This shell holds a submerged pump against a washer tub's end wall, open toward the tub. Datum: centre of its back; x toward the washer's front, y up, z into the tub, in mm. It hangs on M4 wall studs at (±48, 100) and (0, 49), whose collars stand 1.2 off the wall. It clears 7 mm weld nuts at (±48, 63) and an 18 mm gland at (-24, 61). Below y = 39 the wall bulges inward by up to 2.9. Apart from its outlet, the pump reaches from x -64 to 20, y -119 to -43 and z 65, on 7.1 mm clinched standoffs at (14, -55) and (-58, -55). In the front wall, x = 75, a 12.6 mm hose barb passes at y -75, z 51, and a spout seat takes M4 screws at y -36 and 2, z 19 and 55, carrying 9.6 N m. M4 clinch nuts for a cover sit at z 72, mid-front and mid-top. 20,000 yearly, in detergent.

Everything fits a box 150 x 240 mm and 80 mm deep, drawn from 1 mm DC01 in two draws. Its 20 mm corners make the depth four radii. All holes are pierced after drawing, because the metal moves until then.

Standoffs at y -55 would set the pump's lower side at y -119, on the bottom wall's inner face, with nothing left for the powder coat or the draw's tolerance. Both standoff holes are therefore 1 mm higher than the brief has them, at y -54, which leaves 1 mm for the two. The outlet's hose takes up the shift, so the barb's hole and the seat's screws keep their places.

On the 1.2 mm collars alone, a flat back would foul the 2.9 mm bulge. A pressed pad, 124 x 76 mm, stands 3 mm proud round the studs and holds the rest of the back 4.2 mm off the wall, 1.3 mm clear.

Stud holes are 5 mm, to allow for weld position. The weld nuts get 10 mm holes and the gland 24 mm, so the housing slips on over them. The spout's moment over screw rows 38 mm apart is about 125 N a screw.

Standoffs and clinch nuts are pressed in before powder coating and plugged.

The model, in FreeCAD:

```python
"""Pump housing."""

import math

import FreeCAD as App
import Part
from FreeCAD import Vector

SHEET = 1
M4_HOLE = 4.5
BOX_SCREWS = [(48, -11), (-48, -11)]
COLLAR_D = 10
LEAD_AT = (-24, -13)
CLINCH_HOLE = 5.4
STANDOFF_D = 7.1
HOUSING_STUDS, STUD_HOLE, GLAND_ROOM = [(48, 26), (-48, 26), (0, -25)], 5, 24
HOUSING_W, HOUSING_L, HOUSING_H, HOUSING_R, HOUSING_DROP = 150, 240, 80, 20, 74
HOUSING_BEND = 4
HOUSING_PAD, HOUSING_PAD_UP, HOUSING_PAD_H = (124, 76), 2, 3  # stands it clear of the wall panel
COVER_SCREW_Z = 72
PUMP, PUMP_X, PUMP_BACK, PUMP_AXIS = (60, 76, 36), -22, 6, 32
PUMP_SCREWS = 72
EAR_UP = 32
PUMP_LIFT = 1  # raises the standoffs alone, so that the pump clears the bottom wall
VOLUTE_H = 18
OUTLET_UP = 12
ELBOW_UP = 22
ELBOW_HOLE = 14
SEAT_SHIFT = 14
SEAT_SCREWS = (36, 38)
SEAT_SCREWS_UP = 36

X, Y, Z = Vector(1, 0, 0), Vector(0, 1, 0), Vector(0, 0, 1)


def rounded_rectangle(width, length, radius, center):
    """Closed wire, parallel to the XY plane."""
    x, y = width / 2 - radius, length / 2 - radius
    corners = [(x, y), (-x, y), (-x, -y), (x, -y)]
    arcs = [Part.makeCircle(radius, center + Vector(u, v, 0), Z, 90 * n, 90 * n + 90)
            for n, (u, v) in enumerate(corners)]
    edges = []
    for n, arc in enumerate(arcs):
        following = arcs[(n + 1) % 4]
        start = arc.valueAt(arc.LastParameter)
        end = following.valueAt(following.FirstParameter)
        edges += [arc, Part.makeLine(start, end)]
    return Part.Wire(edges)


def housing_block(inset, bend):
    """Rounded block, its floor and sides moved in by the inset."""
    outline = rounded_rectangle(HOUSING_W - 2 * inset, HOUSING_L - 2 * inset,
                                HOUSING_R - inset, Vector(0, 0, inset))
    block = Part.Face(outline).extrude(Vector(0, 0, HOUSING_H - inset))
    floor_edges = [e for e in block.Edges if abs(e.CenterOfMass.z - inset) < 1e-4]
    return block.makeFillet(bend, floor_edges)


def drawn():
    """A pressing, mouth up."""
    return housing_block(0, HOUSING_BEND + SHEET).cut(housing_block(SHEET, HOUSING_BEND))


PUMP_AT = Vector(PUMP_X, SHEET - HOUSING_L / 2 + PUMP_AXIS, PUMP_BACK + PUMP[2])
PUMP_EARS = [PUMP_AT + Vector(i * PUMP_SCREWS / 2, EAR_UP + PUMP_LIFT, -PUMP[2] - PUMP_BACK) for i in (-1, 1)]  # screwed from the open side, toward -z
OUTLET = Vector(HOUSING_W / 2, PUMP_AT.y + OUTLET_UP, PUMP_AT.z + VOLUTE_H / 2)
SEAT_AT = OUTLET + Vector(0, ELBOW_UP, 0)
SEAT_HOLES = [SEAT_AT + Vector(0, SEAT_SCREWS_UP + j * SEAT_SCREWS[1] / 2, -SEAT_SHIFT - i * SEAT_SCREWS[0] / 2)
              for i in (-1, 1) for j in (-1, 1)]
COVER_SCREWS = [(Vector(HOUSING_W / 2, 0, COVER_SCREW_Z), X), (Vector(0, HOUSING_L / 2, COVER_SCREW_Z), Y)]  # front and top, in a driver's reach
ON_PAD = Vector(0, HOUSING_DROP, -HOUSING_PAD_H)
HOUSING_HOLES = [*[(ON_PAD + Vector(*at), Z, STUD_HOLE) for at in HOUSING_STUDS],
                 *[(ON_PAD + Vector(*at), Z, COLLAR_D) for at in BOX_SCREWS],
                 (ON_PAD + Vector(*LEAD_AT), Z, GLAND_ROOM),
                 *[(at, Z, STANDOFF_D) for at in PUMP_EARS],
                 *[(at, X, M4_HOLE) for at in SEAT_HOLES],
                 *[(at, axis, CLINCH_HOLE) for at, axis in COVER_SCREWS],
                 (OUTLET, X, ELBOW_HOLE)]


def housing_pad(inset):
    width, length = HOUSING_PAD
    center = Vector(0, HOUSING_DROP + HOUSING_PAD_UP, inset)
    draft = HOUSING_PAD_H * math.tan(math.radians(50))
    top = rounded_rectangle(width, length, 14, center)
    bottom = rounded_rectangle(width - 2 * draft, length - 2 * draft, 14 - draft,
                               center - Vector(0, 0, HOUSING_PAD_H))
    return Part.makeLoft([bottom, top], True, True)


housing = drawn().fuse(housing_pad(0)).removeSplitter()
housing = housing.cut(housing_pad(SHEET))
holes = [Part.makeCylinder(d / 2, 4 * SHEET, at - axis * (2 * SHEET), axis) for at, axis, d in HOUSING_HOLES]
housing = housing.cut(Part.makeCompound(holes)).removeSplitter()

result = housing
Part.show(result)
```
